Please design the side wall of the removable grocery bag on a shopping robot. It must hold at least 25 litres and 20 kg, fold when it is off the cart, and stand washing. 40 bags a year.

Datum: top of the bag's bottom panel; x from the centre line, y rearward from the drive axle, mm.

- The wall is sewn to the bottom panel, whose right half has corners at (35, −424), (117, −300), (117, −120) and (60, 5), all rounded by 40.
- Side rails, 25 in diameter, run along the bag with their axes at x ±132, z 400. Two straps over each rail hold the rim; they hang to z 350 and are sewn to a 10 mm binding on it.
- The rim stays below the rails' axes, so that the straps pull upward.

A stiff board in the bottom carries most of the weight.

Groceries mainly press down on the board, so the wall needs little strength and should fold: 1 mm woven fabric.

It is one strip, cut flat by laser at about 1,120 x 396 mm and curled round the bottom's outline. One strip means one upright seam. That seam lies at the back, in the middle of the short straight side, and the two folded edges meet there with 0.4 mm between them.

The finished wall is about 1,100 mm round; the rest of the strip is a margin of 10 mm at each end and along the foot. Without it the ends would only butt, and the foot would only stand on the bottom panel, so stitches would pull out of the cut edges. The margins turn inward. The foot's is notched at the corners and sewn to the bottom panel. The ends' are sewn to each other and folded flat against the wall. They stop 10 mm below the rim, where the binding joins the ends and so has only one layer to fold over.

The board lies on the foot's margin, so its designer is asked to set it 1 mm higher. The ends' margins leave it 1 mm of play lengthwise.

The wall is 386 mm high. That puts the rim 14 mm below the rails' axes and well above the straps' ends at 350, so the binding lies where the straps can be sewn to it. Over a plan of about 0.081 m² this gives 31 litres, enough to lose some to the board and to creases.

The model, in OpenSCAD:

```openscad
// Bag wall.

$fn = 96;
eps = 0.01;

RAIL_LOW = 425;
ROD_D = 10;
BAG_HALF = 117;
BAG_T = 1;
BAG_BOTTOM_T = 2;
BAG_RIM = 828;
BAG_R = 40;
BAG_SEAM = 0.4;
BAG_PLAN = [[35, -424], [BAG_HALF, -300], [BAG_HALF, -120], [60, 5]];  // corners on the right; its folds and creases are left out
BAG_Z = RAIL_LOW + 1.5 * ROD_D;
BAG_MARGIN = 10;  // fabric to sew by, at the ends and the foot
BINDING_H = 10;  // height of the rim's binding

back = BAG_PLAN[len(BAG_PLAN) - 1][1];
wall_h = BAG_RIM - BAG_Z - BAG_BOTTOM_T;

// The bag's plan with rounded corners, moved in by inset.
module bag_outline(inset = 0) {
    left = [for (i = [len(BAG_PLAN) - 1 : -1 : 0]) [-BAG_PLAN[i][0], BAG_PLAN[i][1]]];
    offset(r = BAG_R - inset)
        offset(delta = -BAG_R)
            polygon(concat(BAG_PLAN, left));
}

// The section of the bag's wall, from the seam at the back round to it again.
module folded(thickness) {
    difference() {
        bag_outline();
        bag_outline(thickness);
        translate([-BAG_SEAM / 2, back - thickness - eps])
            square([BAG_SEAM, thickness + 2 * eps]);
    }
}

union() {
    linear_extrude(wall_h)
        folded(BAG_T);

    // the foot's margin; its notches close as it turns in, and are left out
    linear_extrude(BAG_T)
        folded(BAG_T + BAG_MARGIN);

    // the ends' margins, folded flat against the wall, up to the binding
    for (side = [0, 1])
        mirror([side, 0, 0])
            translate([BAG_SEAM / 2, back - 2 * BAG_T, 0])
                cube([BAG_MARGIN, 2 * BAG_T, wall_h - BINDING_H]);
}
```
